This is the right-hand landing skid of a 45.8 kg spraying drone. Measured from the aircraft's middle at floor level (x aft, y right, z up), it plugs into two frame sockets with 22.3 mm bores, 44 mm long, centred at (-287, 152, 238) and (295, 152, 241). Going down, the front one leans 21 degrees forward and the rear one 27 degrees aft; an M5 bolt crosses the centre of each from outboard. Three rubber sleeves, 21.4 mm bore, 28 mm outside and 80 mm long, go between skid and ground. Ground contact must reach at least from x = -180 to 280 and lie at least 190 mm out. A 2 g landing puts 449 N on the skid, possibly on a stone at mid-length. It works in mud, spray and wash water, and a ribbed plug pushed 10 mm into each upper end closes the tube; 8,000 a year.

The sockets call for a 22 mm round leg at both ends, so one bent tube makes both legs and the runner with no joints.

With 449 N at the middle of a 682 mm span, the moment is 77 N m. A 2 mm wall has a section modulus of 577 mm³ and sees 133 MPa, which 6061-T6 carries. A 1 mm wall would see about 231 MPa, close to the yield limit of 240 MPa.

The runner lies 212 mm out and 14 mm up, half a sleeve's diameter. It is straight for about 565 mm, enough for all three sleeves. The legs start at 152 mm and splay outward on the way down.

All bends have a 55 mm centreline radius, so one former does them. The tube is bent soft and then aged to strength. A 5.2 mm hole crosses each leg 26 mm from its end, which leaves 4 mm of tube showing above the socket. Powder coating protects it.

CAD program (CadQuery, mm):

```python
"""Right skid."""

import cadquery as cq

BEAM_IN = 125
RIB_H = 12
SKID_D, SKID_WALL, SKID_BEND = 22, 2, 55
SLEEVE_D = 28
SOCKET_AXIS = 15
SOCKET_SEAT = 26
LEG_Y, SKID_Y = BEAM_IN + RIB_H + SOCKET_AXIS, 212
SKID_PATH = [(-278, LEG_Y, 262), (-306, LEG_Y, 190), (-346, 184, 112), (-272, SKID_Y, SLEEVE_D / 2), (410, SKID_Y, SLEEVE_D / 2), (320, LEG_Y, 190), (283, LEG_Y, 264)]


def bent(corners, radius, d, bore):
    """Tube along corners that are rounded to radius."""
    points = [cq.Vector(*corner) for corner in corners]
    path = cq.Wire.makePolygon(points).fillet(radius)
    return (
        cq.Workplane(cq.Plane(origin=corners[0], normal=points[1] - points[0]))
        .circle(d / 2)
        .circle(bore / 2)
        .sweep(path, transition="transformed")
    )


def skid_hole(end):
    """Place (x, z) of the cross hole at the foot of a leg socket."""
    top, following = (SKID_PATH[:2], SKID_PATH[:-3:-1])[end]
    way = (cq.Vector(*following) - cq.Vector(*top)).normalized()
    foot = cq.Vector(*top) + way * SOCKET_SEAT
    return foot.x, foot.z


holes = (
    cq.Workplane("XZ", origin=(0, LEG_Y, 0))
    .pushPoints([skid_hole(end) for end in (0, 1)])
    .circle(5.2 / 2)
    .extrude(SKID_D / 2 + 1, both=True)
)

result = bent(SKID_PATH, SKID_BEND, SKID_D, SKID_D - 2 * SKID_WALL).cut(holes)
```
